The part pulls a snare drum's strap as a knob is turned. Datum: its upper end for y (up is plus), its underside for z; positions are at mid-adjustment.

It slides in a greased channel, 26.4 mm wide and 16.4 high with 1.5° draft, where it has 25 mm of length. Below, it leaves through an opening 14.4 x 5.4 mm, whose floor ends at y = -44.2.

An M5 bolt enters from above at z = 6, and turns without moving along. It shifts the part 4 mm up or down, often under load. A 7 mm clip on the bolt, its top at y = -14.6, must stop the downward travel. The bolt's tip is at y = -16.6. A 9.5 mm spring presses on the upper end.

Outside, at y = -61.3, a steel bar (38 x 14 x 4 mm) with two M5 x 12 screws, 24 mm apart, clamps a doubled ribbon, 18 x 0.5 mm. The ribbon leaves the seat at y = -67.5 and leans toward the drum: 28° from the bolt's axis, and 24° with the part 4 mm up, where the pull is greatest. With the snares off, this end sinks over the drum's hoop, which lies 5 mm below the underside.

Pull: up to 210 N. Quantity: 3,000 a year.

Strap and bolt should pull in one line, or the part tips and binds. The clamp's seat is therefore 5 mm above the underside, which puts the ribbon within about half a millimetre of the bolt's axis at the clamp. Below the clamp the ribbon leans, and pulls the tongue toward the drum with 210 x sin 24° = 85 N, 19 mm beyond the floor's edge. The part tips by its play, but doesn't bind: floor and channel roof carry about 85 x (1 + 2 x 19 / 48) = 152 N, which at a friction of 0.15 costs 23 N.

It is one zinc die casting, chromed: a hollow block, 26 x 25 x 16 mm, and a tongue, 14 x 5 mm, that ends in a T of 38 x 14 mm for the bar. The tongue carries 210 x cos 24° = 192 N of tension, and 192 / 70 mm² = 3 MPa. The ribbon's lean, and its place 3 mm above the tongue's middle, also bend it at the floor's edge: (85 x 19 + 192 x 3) / 58 mm³ = 38 MPa. Together that is about 40 MPa, a fifth of the zinc's yield strength of some 210 MPa.

The bolt is turned under load, so its thread is not in the zinc. A pocket 8.7 mm wide holds a standard M5 steel nut, which can't turn there. A shelf 2 mm thick under the pocket meets the clip after 4 mm of downward travel. The hollow below has room for the bolt's tip at the upper end of travel.

Bosses 4 mm deep under the T lengthen the clamp threads to 9 mm, and still clear the hoop by 1 mm.

CAD program (CadQuery, mm):

```python
"""Slider."""

from math import cos, radians, tan
import cadquery as cq

DRAFT, ROOT = 1.5, 0.4  # of the castings: draft, and radius of inside corners
SLIDE_W, SLIDE_H, SLIDE_WALL, BOLT_Z, BOLT_HOLE = 26, 16, 3, 6, 5.3
YOKE_L = 18
SLIDER_L = 25
TONGUE_W = 14
TONGUE_T = 5
NUT_POCKET, NUT_SHELF = (8.7, 5.5), 2
ADJUST = 4  # the slider's travel each way by the knob
PIVOT_Y = 93
CRANK = 12
PAST_CENTRE = 20
PIN_Y = CRANK * cos(radians(PAST_CENTRE))
YOKE_Y = PIVOT_Y + PIN_Y
YOKE_TOP = YOKE_Y + YOKE_L / 2
SLIDER_TOP = YOKE_TOP - YOKE_L - ADJUST
CLAMP_Y, CLAMP_PITCH, CLAMP_BOSS = 30, 24, 4
BAR_L = 14
HEAD_W, HEAD_L, HEAD_ROUND = CLAMP_PITCH + BAR_L, BAR_L, 1.5  # the seat under a clamp bar


def level(piece, *heights):
    """The edges that lie at any of those heights."""
    return piece.edges().filter(
        lambda e: any(all(abs(v.Z - z) < 0.01 for v in e.Vertices()) for z in heights)
    )


def rounded_block(width, length, radius, height, x=0, y=0):
    """A drafted block with rounded corners, standing on z = 0 with its top edge on y."""
    outline = cq.Sketch().rect(width, length).vertices().fillet(radius)
    return (
        cq.Workplane("XY", origin=(x, y - length / 2, 0))
        .placeSketch(outline)
        .extrude(height, taper=DRAFT)
    )


def make_clamp_seat(length, width, machined):
    """A T whose cross bar, at the origin, takes a clamp's two M5 screws; the bar closes right down on its flat face."""
    x, y, w = HEAD_W / 2, HEAD_L / 2, width / 2
    plan = (
        cq.Sketch()
        .polygon([(-x, -y), (x, -y), (x, y), (w, y), (w, length), (-w, length), (-w, y), (-x, y), (-x, -y)])
        .vertices()
        .fillet(3)
    )
    seat = cq.Workplane("XY").placeSketch(plan).extrude(TONGUE_T, taper=DRAFT)
    seat = level(seat, TONGUE_T).fillet(HEAD_ROUND)

    screws = cq.Workplane("XY").rarray(CLAMP_PITCH, 1, 2, 1)
    bottom = cq.Vector(0, 0, -CLAMP_BOSS)
    boss = cq.Solid.makeCone(5 - CLAMP_BOSS * tan(radians(2)), 5, CLAMP_BOSS, bottom)
    seat = seat.union(screws.eachpoint(lambda loc: boss.moved(loc)))
    seat = level(seat, 0).filter(lambda e: e.IsClosed()).fillet(ROOT)

    if machined:
        hole = cq.Solid.makeCylinder(2.5, CLAMP_BOSS + TONGUE_T, bottom)
    else:
        hole = cq.Solid.makeCone(1.9, 1.6, CLAMP_BOSS + TONGUE_T, bottom)
    return seat.cut(screws.eachpoint(lambda loc: hole.moved(loc)))


machined = True

# Its top lies on y = 0
inside, shelf = SLIDE_W - 2 * SLIDE_WALL + 1, SLIDE_WALL + NUT_POCKET[1] + NUT_SHELF
depth = SLIDE_H - SLIDE_WALL
seat = make_clamp_seat(SLIDER_TOP - CLAMP_Y - SLIDER_L / 2, TONGUE_W, machined)
slider = (
    rounded_block(SLIDE_W, SLIDER_L, 2, SLIDE_H)
    .union(seat.translate((0, CLAMP_Y - SLIDER_TOP, 0)))
    .cut(rounded_block(*NUT_POCKET, 0.8, depth, y=-SLIDE_WALL))
)
for side in (-1, 1):
    slider = slider.cut(
        rounded_block(3.5, NUT_POCKET[1], 1, depth, x=side * (inside - 3.5) / 2, y=-SLIDE_WALL)
    )
# room for the bolt's tip and clip
slider = slider.cut(rounded_block(inside, SLIDER_L - shelf - SLIDE_WALL, 1, depth, y=-shelf))
slider = level(slider, depth, SLIDE_H).fillet(ROOT)
if machined:
    slider = slider.cut(
        cq.Workplane("XZ", origin=(0, 0, BOLT_Z)).circle(BOLT_HOLE / 2).extrude(shelf + 1)
    )

result = slider
```
